Design the lower half of the case for a desk-standing battery backup unit, 50,000 a year. It carries everything and must not feed a fire. Datum: desk z = 0, rear edge y = 0, centre x = 0.

- Upper half: meets it at z = 91, 148 wide, 278 long. Its columns end at z = 134, at x ±57, y 51 and 268, and take 4.2 screws from below, 12 deep.
- Two batteries, each 65 × 94 × 151 high, 2.5 kg, side by side from y = 165.
- Transformer, 4.4 kg: 5 mm holes at x ±47.5, y 71.5 and 147.5. Its coil hangs 22.5 below its seat.
- Rear panel: slides down on a tongue 3.8 thick, from y = 2.65.
- Bezel: 4.4 holes at x ±28, y 271, underside z = 10; hooks with 1.6 slots at x ±67, y 275.5, z = 84.

Shock is 25 g. Cooling air enters at the sides, beside the transformer.

The shell has to hold 9.4 kg through a 25 g shock. I mould it in ABS V0 with 2.5 walls, parted at the rim. The sides lean in 3° towards the floor, which gives draft, and slides form twelve 2.2 wide air slots a side.

The transformer seats stand at z = 30, so the coil clears the floor by 2. Each takes 4.4 × 9.81 × 25 / 4 = 270 N. A bare boss, 8.9 across at the floor, would see 270 × 24.5 / 68 = 97 MPa, too much for ABS. Ribs therefore tie the bosses fore and aft, across, and to the side walls.

The batteries rest at z = 7 between ribs that rise to 28, with 0.7 play and a flared mouth. Screw wells run up to z = 96, so 50 long screws reach the upper columns. Pegs and two side ribs locate the bezel without screws. A lip 2.5 high aligns the rim, and four round feet are moulded on.

The model, in CadQuery:

```python
"""Lower shell."""

from math import radians, tan
import cadquery as cq

WIDTH, HEIGHT = 148, 178
SHELL_L = 278
SEAM_Z, LEAN, CORNER_R, EDGE_R = 91, 3, 4, 3.5
WALL = 2.5
RIB = 1.2
DRAFT = 0.6
SLOPE = tan(radians(DRAFT))
FOOT_D, FOOT_H, FOOT_X, PIP_X = 16, 3, 48, 36
FOOT_Y = (28, 245)
FLOOR_Z = FOOT_H + WALL
OPENING_W, OPENING_Z = 129, (8, 168.6)
GROOVE_Y = 6.6
LIP_H, LIPS = 2.5, ((12, 128), (150, 266))
POSTS, POST_Z, POST_BORE, WELL_Z = [(x, y) for x in (-57, 57) for y in (51, 268)], 134, 10, 96
PEG_X, PEG_Y, PEG_D, LUG_Z, LUG_W = 28, 271, 4, (10, 167), 14
HOOK_X = 67
HOOK_Y = 275.5
HOOK_Z = 84
VENT_W, VENT_PITCH, VENT_COUNT, VENT_L, VENT_Y, VENT_Z = 2.2, 6, 12, 36, 122, (52, 130)
PILOT = {2.2: 1.75, 2.9: 2.3, 4.2: 3.4}  # holes for thread-forming screws
BATTERY_W = 65
BATTERY_L = 94
BATTERY_Y = 165
BATTERY_Z = 7
BATTERY_X = (-32.6, 32.6)
BAY_Z = (28, 147)
BAY_PLAY = 0.7
BAY_LEAD = (2, 5)
BAY_RIBS = (-42, -14, 14, 42)
LIMB = 19
CORE_Y = 109.5
CORE_Z = 30
CORE_HOLES = [(x * LIMB, y * LIMB) for x in (-2.5, 2.5) for y in (-2, 2)]


def block(x0, x1, y0, y1, z0, z1):
    center = ((x0 + x1) / 2, (y0 + y1) / 2, (z0 + z1) / 2)
    return cq.Workplane("XY", origin=center).box(abs(x1 - x0), abs(y1 - y0), abs(z1 - z0))


def cone(x, y, r0, r1, z0, z1):
    direction = cq.Vector(0, 0, 1 if z1 > z0 else -1)
    return cq.Solid.makeCone(r0, r1, abs(z1 - z0), cq.Vector(x, y, z0), direction)


def boss(x, y, d, root, tip):
    """A drafted round, d across at its tip."""
    return cone(x, y, d / 2 + abs(tip - root) * SLOPE, d / 2, root, tip)


def point(x, y, d, base, tip):
    """A lead-in: a cone that narrows from d across at its base, 35 degrees a side."""
    return cone(x, y, d / 2, d / 2 - 0.7 * abs(tip - base), base, tip)


def rib(x, y, w, l, root, tip):
    """A drafted block, w by l at its tip."""
    grow = 2 * (tip - root) * SLOPE
    return (
        cq.Workplane("XY", origin=(x, y, root))
        .rect(w + grow, l + grow)
        .extrude(tip - root, taper=DRAFT)
    )


def slab(y0, y1, flare=False):
    """All between y0 and y1 at the seam, drafted toward floor and roof. With flare the front face leans outward."""
    lean = HEIGHT * SLOPE
    far = y1 + lean if flare else y1 - lean
    return (
        cq.Workplane("YZ", origin=(-WIDTH, 0, 0))
        .polyline([
            (y0, SEAM_Z),
            (y0 + lean, SEAM_Z - HEIGHT),
            (far, SEAM_Z - HEIGHT),
            (y1, SEAM_Z),
            (far, SEAM_Z + HEIGHT),
            (y0 + lean, SEAM_Z + HEIGHT),
        ])
        .close()
        .extrude(2 * WIDTH)
    )


def hull(inset, y0, y1, flare=False):
    """The case with leaning sides and a flat floor."""
    side = [(WIDTH / 2 - inset - abs(z - SEAM_Z) * tan(radians(LEAN)), z) for z in (FOOT_H + inset, SEAM_Z, HEIGHT)]
    return (
        cq.Workplane("XZ", origin=(0, y0, 0))
        .polyline(side + [(-x, z) for x, z in side[::-1]])
        .close()
        .extrude(-(y1 - y0 + 2))
        .edges("|Y and <Z")
        .fillet(CORNER_R - inset)
        .intersect(slab(y0, y1, flare))
    )


def opening(y0, y1):
    """The rear opening that the panel fills."""
    side = [(OPENING_W / 2 - abs(z - SEAM_Z) * SLOPE, z) for z in (OPENING_Z[0], SEAM_Z, OPENING_Z[1])]
    return (
        cq.Workplane("XZ", origin=(0, y1, 0))
        .polyline(side + [(-x, z) for x, z in side[::-1]])
        .close()
        .extrude(y1 - y0)
    )


def room():
    """The inside of the case, with the panel's groove; it runs out at both ends."""
    return (
        hull(WALL, WALL, GROOVE_Y)
        .union(hull(WALL, GROOVE_Y + RIB, SHELL_L + 60))
        .union(opening(-60, 12))
    )


def skin():
    return (
        hull(0, 0, SHELL_L, flare=True)
        .intersect(block(-WIDTH, WIDTH, -10, SHELL_L + 10, 0, SEAM_Z))
        .faces("<Y")
        .edges("not >Z")
        .fillet(EDGE_R)
        .cut(room())
    )


def bay(seat, mouth):
    """The room of both batteries in the ribs of one shell, with a lead-in at its mouth."""
    (flare, lead), depth = BAY_LEAD, mouth - seat
    w, l = 2 * BATTERY_X[1] + BATTERY_W + 2 * BAY_PLAY, BATTERY_L + 2 * BAY_PLAY
    grow = (depth - lead) * SLOPE
    return (
        cq.Workplane("XY", origin=(0, BATTERY_Y + BATTERY_L / 2, seat))
        .rect(w, l)
        .workplane(offset=depth - lead)
        .rect(w + 2 * grow, l + 2 * grow)
        .workplane(offset=lead + 0.5)
        .rect(w + 2 * flare, l + 2 * flare)
        .loft(ruled=True)
    )


def side_vents(z):  # air inlets; the floor stays closed under the transformer
    return (
        cq.Workplane("YZ", origin=(0, VENT_Y, z))
        .rarray(VENT_PITCH, 1, VENT_COUNT, 1)
        .slot2D(VENT_L, VENT_W, 90)
        .extrude(WIDTH, both=True)
    )


part = cq.Workplane("XY")
for y in (-4.5, 20, 47, 68, BATTERY_L + 5):  # battery bay
    part = part.union(rib(0, BATTERY_Y + y, WIDTH, RIB, FOOT_H, BAY_Z[0]))
for x in BAY_RIBS:
    part = part.union(rib(x, BATTERY_Y + BATTERY_L / 2 + 2, RIB, BATTERY_L + 26, FOOT_H, BAY_Z[0]))
part = part.cut(bay(BATTERY_Z, BAY_Z[0]))
for x, y in CORE_HOLES:  # transformer seats
    part = part.union(boss(x, CORE_Y + y, 8.4, FOOT_H, CORE_Z))
    part = part.union(rib(x * 1.25, CORE_Y + y, abs(x) / 2, 1.5, FOOT_H, CORE_Z - 2))
for s in (-1, 1):
    part = part.union(rib(0, CORE_Y + s * 2 * LIMB, 5 * LIMB, 1.5, FOOT_H, FLOOR_Z + 10))
    part = part.union(rib(s * 2.5 * LIMB, CORE_Y, 1.5, 4 * LIMB, FOOT_H, CORE_Z - 2))
    part = part.union(rib(s * (HOOK_X + 4), HOOK_Y, 10, RIB, FOOT_H, HOOK_Z))  # the bezel hooks over it
for x, y in POSTS:  # screw wells
    part = part.union(boss(x, y, POST_BORE + 4, FOOT_H, WELL_Z + WALL))
    part = part.union(boss(x, y, 8.6, WELL_Z + WALL, POST_Z))
    part = part.union(rib(x * 1.2, y, abs(x) * 0.4, RIB, FOOT_H, BAY_Z[0]))
for x in (-PEG_X, PEG_X):  # bezel pegs
    part = part.union(rib(x, PEG_Y, LUG_W, 1.5, FOOT_H, LUG_Z[0]))
    part = part.union(boss(x, PEG_Y, PEG_D, FOOT_H, LUG_Z[0] + WALL))
    part = part.union(point(x, PEG_Y, PEG_D, LUG_Z[0] + WALL, LUG_Z[0] + WALL + 1.5))
part = part.intersect(hull(WALL / 2, 0, SHELL_L))
part = part.union(skin())
for s in (-1, 1):
    for y0, y1 in LIPS:
        part = part.union(
            block(s * (WIDTH / 2 - WALL), s * (WIDTH / 2 - WALL + RIB), y0, y1, SEAM_Z, SEAM_Z + LIP_H)
        )
    for y in FOOT_Y:
        part = part.union(boss(s * FOOT_X, y, FOOT_D, FOOT_H, 0))
        part = part.cut(boss(s * FOOT_X, y, FOOT_D - 2 * WALL, FLOOR_Z, WALL))
part = part.union(cq.Workplane("XY", origin=(PIP_X, SHELL_L / 2, FOOT_H)).circle(1.8 / 2).extrude(-1))
for x, y in POSTS:
    part = part.cut(boss(x, y, POST_BORE, 0, WELL_Z))
    part = part.cut(boss(x, y, 4.6, WELL_Z, POST_Z))
for x, y in CORE_HOLES:
    part = part.cut(boss(x, CORE_Y + y, PILOT[4.2] - 0.3, CORE_Z, FLOOR_Z))
part = part.cut(side_vents(VENT_Z[0]))

result = part
```
